Where the stem leaves the neck of a water valve, rain and grit must be kept off the seals. Design the cover for that spot.

Heights are from the step at the foot of the neck's seat:
- Seat: 40 mm in diameter and 7 mm high, with a groove 38.5 mm in diameter in its lowest 2 mm. Below the step the neck is about 43 mm across.
- A brass bush stands on the neck, from 7 to 11.5 mm high and 37.5 mm across.
- Stem: 17.92 mm, turning by hand, not moving up or down.
- The wheel's hub begins at 25.5 mm.
- Damp ducts or outdoors; the neck can reach 115 °C.
- It goes on over the stem's end before the wheel, and comes off by hand for service.
- One per valve, 4,000 a year.

The cover has to stretch over the neck and wipe a turning stem, so I mould it in one piece from EPDM, which stands heat and weather.

Its skirt is 39.4 mm inside, stretched by 0.6 mm on the 40 mm seat. A bead at the foot snaps into the neck's groove, so the turning stem cannot work the cap upwards. The stem's hole is 17.4 mm, about 0.5 mm under the shaft: enough to wipe it with little drag.

The top is a shallow cone that rises 3 mm towards the stem, so water runs outwards. It is about 1.7 mm thick at the stem and 2 mm near the edge, and clears the bush's head by roughly 0.5 mm. The whole cap is 16.5 mm tall and stays 9 mm below the hub. It is pressed over a core that shuts off in the stem's hole.

CAD program (CadQuery, mm):

```python
"""Dust cap."""

import cadquery as cq

cap_seat_d = 40
cap_seat_h = 7
cap_d, cap_top_d, cap_h, cap_cone, cap_wall, cap_grip = 45.5, 42, 13.5, 3, 1.7, 0.3
cap_groove_d, cap_groove_w = 38.5, 2  # takes the cap's bead
stem_d = 18

bead, seat, lip, top = cap_groove_d / 2 - cap_grip, cap_seat_d / 2 - cap_grip, stem_d / 2 - cap_grip, cap_h + cap_cone
cap = (
    cq.Workplane("XZ")
    .polyline([
        (bead, 0.6), (seat, 0), (cap_d / 2, 0), (cap_top_d / 2, cap_h), (lip, top), (lip, top - cap_wall),
        (cap_top_d / 2 - cap_wall, cap_h - cap_wall), (seat, cap_seat_h + 1), (seat, cap_groove_w), (bead, cap_groove_w - 0.5),
    ])
    .close()
    .revolve(360, (0, 0, 0), (0, 1, 0))
    .edges("%CIRCLE")
    .filter(lambda e: abs(e.Center().z - cap_h) < 0.01)
    .fillet(1.2)
)

result = cap
```
